This link carries the pull of a crank to the tail of a robot's forearm, 8.8 kN at rest and 31 kN at the drive's peak; 300 are needed a year. Take x from the lower pin to the upper one at 1,020 mm, y away from the robot's shoulder, and z across from its mid-plane: the crank's tip fills z = 161 to 191 at the lower pin, with a 40 × 80 × 19.75 taper bearing on each side of it, and the upper pin rises from a face at z = 46 and carries two such bearings with 50 mm between their outer rings. At full reach a shoulder housing of up to 165 mm radius, reaching to z = 240, has its axis at x = 350, y = -182, and the robot is hosed down.

A straight bar 56 mm deep would reach to 182 - 28 = 154 mm from the shoulder's axis and hit the housing. So the rod bows outward and passes it with about 70 mm to spare.

The bow costs bending. The section is an open channel 79 mm wide with walls of 10 to 11 mm, and its centre lies up to about 90 mm off the line of the pins. At 8.8 kN that gives about 52 MPa of bending and 5 MPa of pull, and about 200 MPa at 31 kN, below the 320 MPa yield of 500-7 iron.

Sand casting in ductile iron forms the bow, the sideways step and the channel in one piece. The lower end is a fork with a 38 mm gap, 4 mm clear on each side of the crank, and 39 mm lugs that each take a bearing and a seal. The upper end is one eye, 131 mm long, bored from one side so that both bearings line up.

The part in FreeCAD (millimetres):

```python
"""Push rod."""

import FreeCAD as App
import Part
from FreeCAD import Vector
from math import acos, copysign, cos, radians, sin, tan


def polar(radius, angle, about=(0, 0)):
    return about[0] + radius * cos(radians(angle)), about[1] + radius * sin(radians(angle))


def circle_of(diameter, count, start=0):
    return [polar(diameter / 2, start + 360 * k / count) for k in range(count)]


def oblong(x0, x1, y0, y1, radius=0):
    return [(x0, y0, radius), (x1, y0, radius), (x1, y1, radius), (x0, y1, radius)]


LOWER_ARM = 1020
DRAFT = 1.2
STOCK = 3
LEAD = 0.8
SEAT_FIT = 0.03
PITCH = {3: 0.5, 4: 0.7, 5: 0.8, 6: 1, 8: 1.25, 10: 1.5, 12: 1.75, 16: 2, 20: 2.5}
TAP_DRILL = {3: 2.5, 4: 3.3, 5: 4.2, 6: 5, 8: 6.8, 10: 8.5, 12: 10.2, 16: 14, 20: 17.5}
CLAMP_HOLE = 9  # holds a casting on the machine's table

# The middle pivot: a pair of 30208 taper roller bearings with their seal and cap
BEARING_OUTER = 80
BEARING_WIDTH = 19.75
BEARING_CUP = 16
BEARING_ABUTMENT = 74.2  # the bore that the cage needs in what bears on the cup's thin face
SEAL = (50, 72, 5)
CAP_THICK = 9
CAP_CIRCLE = 96
CAP_SCREW = 6
CAP_SCREWS = 6
SCREW_LENGTH = 12
SPIGOT = 11
SLEEVE = 50
CUPS_END = SPIGOT + 2 * BEARING_CUP + SLEEVE
SHOULDER = CUPS_END - BEARING_CUP + BEARING_WIDTH
FORK_SHOULDER = SPIGOT + BEARING_WIDTH

CAGE_ROOM = 3.6
FORK_NEAR = 234
FORK_FAR = 118
FORK_GAP = (157, 195)
TOP_EYE = (52, 183)
PUSH_UPPER = [(196, 30, 8), (300, 56, 260), (690, 46, 900), (850, 28, 240), (950, -26, 0), (1010, -20, 0), (1010, 52, 0), (975, 82, 30), (705, 102, 900), (300, 114, 0), (196, 96, 8)]
PUSH_LOWER = [(0, -50, 0), (48, -38, 120), (120, 8, 300), (250, 82, 230), (410, 80, 6), (410, 148, 8), (118, 152, 14), (-10, 52, 0)]
PUSH_PARTING = 172
PUSH_CLAMPS = [(815, 66), (290, 116)]
PUSH_RIB = (335, 82)

XY = App.Placement()
XZ = App.Placement(Vector(0, 0, 0), App.Rotation(Vector(1, 0, 0), 90))


def seal_floor(cone):
    """The shoulder that the seal stops on, behind a cone that ends at that depth."""
    return cone + 0.25 + SEAL[2]


def seat(x, y, z, way=1):
    """A face square to Z that looks along +Z or -Z."""
    return App.Placement(Vector(x, y, z), App.Rotation(Vector(1, 0, 0), 0 if way > 0 else 180))


def above(plane, height):
    return plane * App.Placement(Vector(0, 0, height), App.Rotation())


def rounded(points, plane=XY):
    """A wire through corners (x, y) or (x, y, radius)."""
    corners = [(Vector(p[0], p[1], 0), p[2] if len(p) > 2 else 0) for p in points]
    bends = []
    for k, (here, radius) in enumerate(corners):
        if not radius:
            bends.append((here, None, here))
            continue
        back = (corners[k - 1][0] - here).normalize()
        ahead = (corners[(k + 1) % len(corners)][0] - here).normalize()
        half = acos(max(-1, min(1, back.dot(ahead)))) / 2
        middle = here + (back + ahead).normalize() * (radius / sin(half) - radius)
        bends.append((here + back * (radius / tan(half)), middle, here + ahead * (radius / tan(half))))
    edges = []
    for (start, middle, end), following in zip(bends, bends[1:] + bends[:1]):
        if middle is not None:
            edges.append(Part.Arc(plane.multVec(start), plane.multVec(middle), plane.multVec(end)).toShape())
        edges.append(Part.LineSegment(plane.multVec(end), plane.multVec(following[0])).toShape())
    return Part.Wire(edges)


def drawn_in(points, distance):
    """The corners of an anticlockwise outline, moved inwards all round."""
    corners = []
    for k, point in enumerate(points):
        before, after = points[k - 1], points[(k + 1) % len(points)]
        here = Vector(point[0], point[1], 0)
        come = (here - Vector(before[0], before[1], 0)).normalize()
        go = (Vector(after[0], after[1], 0) - here).normalize()
        shift = distance / (1 + come.dot(go))
        radius = point[2] if len(point) > 2 else 0
        if radius:
            radius -= copysign(distance, come.cross(go).z)
        corners.append((here.x - (come.y + go.y) * shift, here.y + (come.x + go.x) * shift, radius))
    return corners


def prism(points, start, end, plane=XY):
    face = Part.Face(rounded(points, above(plane, start)))
    return face.extrude(plane.Rotation.multVec(Vector(0, 0, end - start)))


def slab(points, low, high, parting=0, edge=0):
    """An outline drawn both ways from the mould's parting, with draft and rounded rims."""
    parting = min(max(parting, low), high)
    sections = [rounded(drawn_in(points, abs(z - parting) * tan(radians(DRAFT))), above(XY, z)) for z in sorted({low, parting, high})]
    part = Part.makeLoft(sections, True, True)
    for end in (high, low):
        if edge and end != parting:
            part = part.makeFillet(edge, [e for e in part.Edges if abs(e.CenterOfMass.z - end) < 0.01])
    return part


def turned(profile, at=XY):
    """A half section (radius, height) turned about Z."""
    part = Part.Face(rounded(profile, XZ)).revolve(Vector(0, 0, 0), Vector(0, 0, 1), 360)
    return part.transformed(at.toMatrix())


def boss(at, radius, low, high, parting=0, edge=2):
    """A round boss with draft from the parting."""
    parting = min(max(parting, low), high)
    rim = [(radius - abs(z - parting) * tan(radians(DRAFT)), z, edge * (z != parting)) for z in sorted({low, parting, high})]
    return turned([(0, low), *rim, (0, high)], seat(*at, 0))


def bored(at, face, steps):
    """A faced boss and the bores (diameter, depth) in it. The first and the last bore have a lead-in."""
    wall, top = [], 0
    for d, depth in steps:
        wall += [(d / 2, -top), (d / 2, -depth)]
        top = depth
    r, z = wall[-2]
    wall[-2:-1] = [(r + LEAD, z), (r, z - LEAD)]
    mouth = [(wall[0][0] + LEAD, 0), (wall[0][0], -LEAD)]
    rim = face / 2
    return turned([(0, STOCK + 2), (rim, STOCK + 2), (rim, 0), *mouth, *wall[1:], (0, wall[-1][1])], at)


def drilled(at, points, d, depth, tap=0, thread=0, top=0, point=140):
    """Drilled holes under a face, plain or tapped. top: how far metal may stand over the face."""
    profile = [(0, top)]
    if tap:
        profile += [(tap / 2, top), (tap / 2, -thread)]
        top = -thread
    profile += [(d / 2, top), (d / 2, -depth), (0, -depth - d / 2 / tan(radians(point / 2)))]
    return [turned(profile, at * App.Placement(Vector(x, y, 0), App.Rotation())) for x, y in points]


def tapped(at, points, size, thread, top=0):
    return drilled(at, points, TAP_DRILL[size], thread + 3 * PITCH[size], size, thread, top)


def radial(radius, angle, z, about=(0, 0)):
    """A face that looks away from an axis along Z."""
    return App.Placement(Vector(*polar(radius, angle, about), z), App.Rotation(Vector(0, 0, 1), Vector(*polar(1, angle), 0)))


def cored(at, d, depth, bottom):
    """The room that a core leaves for a bore."""
    wide, narrow = d / 2 - STOCK, bottom / 2 - STOCK
    return turned([(0, STOCK + 6), (wide, STOCK + 6), (wide, -depth[0] + STOCK), (narrow, -depth[0] + STOCK), (narrow, -depth[1]), (0, -depth[1])], at)


def cap_holes(at):
    return tapped(at, circle_of(CAP_CIRCLE, CAP_SCREWS), CAP_SCREW, SCREW_LENGTH - CAP_THICK + CAP_SCREW + 4)


def fork_seat(at, face):
    return [bored(at, face, ((BEARING_OUTER - SEAT_FIT, FORK_SHOULDER), (SEAL[1], seal_floor(FORK_SHOULDER)))), *cap_holes(at)]


def eye_seat(at, face):
    bores = (BEARING_OUTER - SEAT_FIT, CUPS_END), (BEARING_ABUTMENT, CUPS_END + CAGE_ROOM), (SEAL[1], seal_floor(SHOULDER))
    return [bored(at, face, bores), *cap_holes(at)]


PUSH_FEATURES = [
    # crank pin
    *fork_seat(seat(0, 0, FORK_NEAR), 120),
    *fork_seat(seat(0, 0, FORK_FAR, -1), 120),
    # tail pin
    *eye_seat(seat(LOWER_ARM, 0, TOP_EYE[1]), 120),
    # accessory hole
    *tapped(radial(56, -100, 111, (LOWER_ARM, 0)), [(0, 0)], 6, 8, top=1),
    # clamping holes
    *drilled(seat(0, 0, 180), PUSH_CLAMPS[:1], CLAMP_HOLE, 84),
    *drilled(seat(0, 0, FORK_NEAR), PUSH_CLAMPS[1:], CLAMP_HOLE, 80),
]


def push_rod_casting():
    """What the pattern forms, less the rooms that cores leave in it, and what stands inside those rooms."""
    part = slab(PUSH_UPPER, 100, 179, PUSH_PARTING, 3)
    for body in (
        slab(PUSH_LOWER, 160, FORK_NEAR - 4, PUSH_PARTING, 3),
        slab([(0, -48), (50, -34, 100), (120, 12, 200), (212, 56, 8), (212, 110, 8), (118, 128, 30), (-10, 48)], FORK_FAR + 4, PUSH_PARTING - 4, PUSH_PARTING, 3),
        boss((0, 0), 56.5, FORK_FAR - STOCK, FORK_NEAR + STOCK, PUSH_PARTING),
        boss((LOWER_ARM, 0), 56, TOP_EYE[0], TOP_EYE[1] + STOCK, PUSH_PARTING),
    ):
        part = part.fuse(body).removeSplitter()
    upper = [(226, 20), (940, -40), (950, 40, 12), (940, 73, 8), (705, 91, 900), (300, 103, 200), (226, 90, 8)]
    lower = [(136, 0), (398, 60), (398, 137, 8), (136, 141, 8)]
    rooms = [
        prism(upper, 110, 168),
        prism(lower, 181, FORK_NEAR - 14),
        prism([(132, 32, 6), (200, 64, 6), (200, 100, 6), (132, 114, 6)], FORK_FAR, 164),
        prism([(-80, FORK_GAP[0]), (118, FORK_GAP[0], 16), (118, FORK_GAP[1], 16), (-80, FORK_GAP[1])], -175, 80, XZ),
        cored(seat(0, 0, FORK_NEAR), BEARING_OUTER, (FORK_SHOULDER, 45), SEAL[1]),
        cored(seat(0, 0, FORK_FAR, -1), BEARING_OUTER, (FORK_SHOULDER, 45), SEAL[1]),
        # At the far end of the eye its hole stays as cast, as the seal's shoulder.
        cored(seat(LOWER_ARM, 0, TOP_EYE[1]), BEARING_OUTER, (CUPS_END, TOP_EYE[1] - TOP_EYE[0] + 5), SEAL[1]),
    ]
    for room in rooms:
        part = part.cut(room)
    part = part.removeSplitter()
    ribs = [prism(oblong(x - 10, x + 10, y - 26, y + 28, 4), *z) for (x, y), z in zip([*PUSH_CLAMPS, PUSH_RIB], ((106, 172), (176, 224), (106, 172)))]
    for rib in ribs:
        part = part.fuse(rib).removeSplitter()
    return part


rod = push_rod_casting()
for feature in PUSH_FEATURES:
    rod = rod.cut(feature)

result = rod.removeSplitter()
Part.show(result)
```
